Survey cameras and scanners of up to 1.5 kg hang under a drone from this piece, which joins them to four rubber mounts. Taken from its centre, the mounts are 15 mm across with M4 threads and stand 49 mm out to the front, rear, left and right; the payload has a flat back and the VESA 100 pattern, four M4 at ±50 mm. Full thrust raises the pull to 28 N, and landings add shocks. The leg clamps leave 143 mm fore and aft, everything gets wet, and 500 pieces are needed a year.

The two bolt patterns are turned 45° to each other, so a square frame joins them directly: mounts at the middle of its sides, payload at its corners. I cut it from 1.5 mm aluminium 6061-T6 with a laser and anodise it.

The plate is 116 mm square with a window of 82 mm, which leaves sides 17 mm wide, just enough for the 15 mm mounts. Each corner carries 7 N, shared by two sides, 50 mm from the next mount. That is 175 N mm on a section of 12.5 x 1.5 mm beside the mount's hole, or 37 MPa, which leaves room for landing shocks.

A payload's flat back would foul the heads of the mounts' screws. The corner holes are therefore 7.1 mm, for clinched M4 standoffs 6 mm long that reach 4.5 mm below the plate, past the 2.2 mm heads. They also give the payload 6 mm of thread, which outlasts a thread in thin sheet.

The model, in CadQuery:

```python
"""Payload plate."""

import cadquery as cq

M4_CLEAR = 4.5
CLINCH_HOLE = {3: 4.2, 4: 7.1}  # for self-clinching nuts and standoffs
PAYLOAD_PLATE, PAYLOAD_T, PAYLOAD_WINDOW = 116, 1.5, 82
PAYLOAD_SQUARE = 100
MOUNT_R = 49

window = (
    cq.Workplane("XY")
    .rect(PAYLOAD_WINDOW, PAYLOAD_WINDOW)
    .extrude(PAYLOAD_T)
    .edges("|Z")
    .fillet(10)
)
mounts = (
    cq.Workplane("XY")
    .polarArray(MOUNT_R, 0, 360, 4)
    .circle(M4_CLEAR / 2)
    .extrude(PAYLOAD_T)
)
clinch_holes = (
    cq.Workplane("XY")
    .rarray(PAYLOAD_SQUARE, PAYLOAD_SQUARE, 2, 2)
    .circle(CLINCH_HOLE[4] / 2)
    .extrude(PAYLOAD_T)
)

plate = (
    cq.Workplane("XY")
    .rect(PAYLOAD_PLATE, PAYLOAD_PLATE)
    .extrude(PAYLOAD_T)
    .edges("|Z")
    .fillet(7)
    .cut(window)
    .cut(mounts)
    .cut(clinch_holes)
)

result = plate
```
